A gear motor turns the wafer stage of an etching machine through one pair of spur gears. Please design the wheel on the motor's shaft.

Measure from the motor's mounting face:
- The mating gear is steel, with 63 teeth of module 2 and a 20° pressure angle. It lies from 10 to 30 mm, with its axis 84 mm from the motor's.
- The motor's shaft is 11.98 mm across and ends at 42 mm. From 7 mm on it has a flat, 4.98 mm from its axis.
- The heads of the motor's screws stand up to 9 mm, on a 40 mm circle.
- A cover closes the space at 44 mm.

The stage turns at 20 rpm and the motor at 60 rpm, with up to 15 N m on its shaft. The gears run greased, in air. It must come off the shaft for service. Yearly need: ten.

A 3:1 step down to 63 teeth asks for 21, and (21 + 63) x 2 / 2 gives the 84 mm between axes.

The tooth force is 15 N m / 21 mm = 714 N. Over the 20 mm in mesh, bending at the root is 714 / (20 x 2 x 0.33) = 54 MPa. Contact pressure decides the material: 475 x √(714 / (20 x 42) x 4/3) = about 506 MPa, so I use 42CrMo4. The blank is turned, then broached and hobbed.

- **Teeth:** 22 mm wide, starting at 10 mm. They clear the screw heads by 1 mm and cover the whole mating gear, with 2 mm over at the far end.
- **Bore:** 12 mm with a flat 5 mm from its axis. Each is 0.02 mm over the shaft's size, so the wheel slides on and off, and the flat carries the torque.
- **Hub:** 28 mm across and 10 mm long, with an M5 set screw that only stops the wheel from sliding. It is smaller than the 37 mm root circle, so the hob runs out over it. It ends at 42 mm, 2 mm short of the cover.

The model, in CadQuery:

```python
"""Drive pinion. z = 0 is its end face toward the motor, 10 mm from the motor's mounting face; z points away from the motor."""

import math
import cadquery as cq


def polar(r, angle):
    return r * math.cos(math.radians(angle)), r * math.sin(math.radians(angle))


BACKLASH = 0.06  # of spur gears, in modules
SPUR_M = 2
SPUR_TEETH = (21, 63)
PINION_W = 22
PINION_HUB = (28, 10)
PINION_BORE = (12, 5)


def teeth(module, count, backlash):
    """A 20 degree involute wheel with a tooth on +x."""
    pitch = module * count / 2
    base, root, tip = pitch * math.cos(math.radians(20)), pitch - 1.25 * module, pitch + module
    roll = lambda r: math.degrees(math.tan(math.acos(base / r)) - math.acos(base / r))
    half = lambda r: 90 / count - math.degrees(backlash / 2 / pitch) + roll(pitch) - roll(max(r, base))
    start = max(base, root)
    sketch = cq.Workplane("XY").moveTo(*polar(root, -half(root)))
    for k in range(count):
        mid = 360 * k / count
        if start > root:
            sketch = sketch.lineTo(*polar(start, mid - half(start)))
        sketch = (
            sketch.threePointArc(polar(pitch, mid - half(pitch)), polar(tip, mid - half(tip)))
            .threePointArc(polar(tip, mid), polar(tip, mid + half(tip)))
            .threePointArc(polar(pitch, mid + half(pitch)), polar(start, mid + half(start)))
        )
        if start > root:
            sketch = sketch.lineTo(*polar(root, mid + half(root)))
        sketch = sketch.threePointArc(
            polar(root, mid + 180 / count), polar(root, mid + 360 / count - half(root))
        )
    return sketch.close()


hub, length = PINION_HUB
bore, flat = PINION_BORE
corner = math.sqrt((bore / 2) ** 2 - flat**2)

part = teeth(SPUR_M, SPUR_TEETH[0], BACKLASH * SPUR_M).extrude(PINION_W)
part = part.union(cq.Workplane("XY", origin=(0, 0, PINION_W)).circle(hub / 2).extrude(length))

# it slides on; the flat drives it
part = part.cut(
    cq.Workplane("XY")
    .moveTo(flat, corner)
    .threePointArc((-bore / 2, 0), (flat, -corner))
    .close()
    .extrude(PINION_W + length)
)
part = part.cut(
    cq.Workplane("YZ", origin=(0, 0, PINION_W + length / 2)).circle(5 / 2).extrude(hub / 2)
)

result = part
```
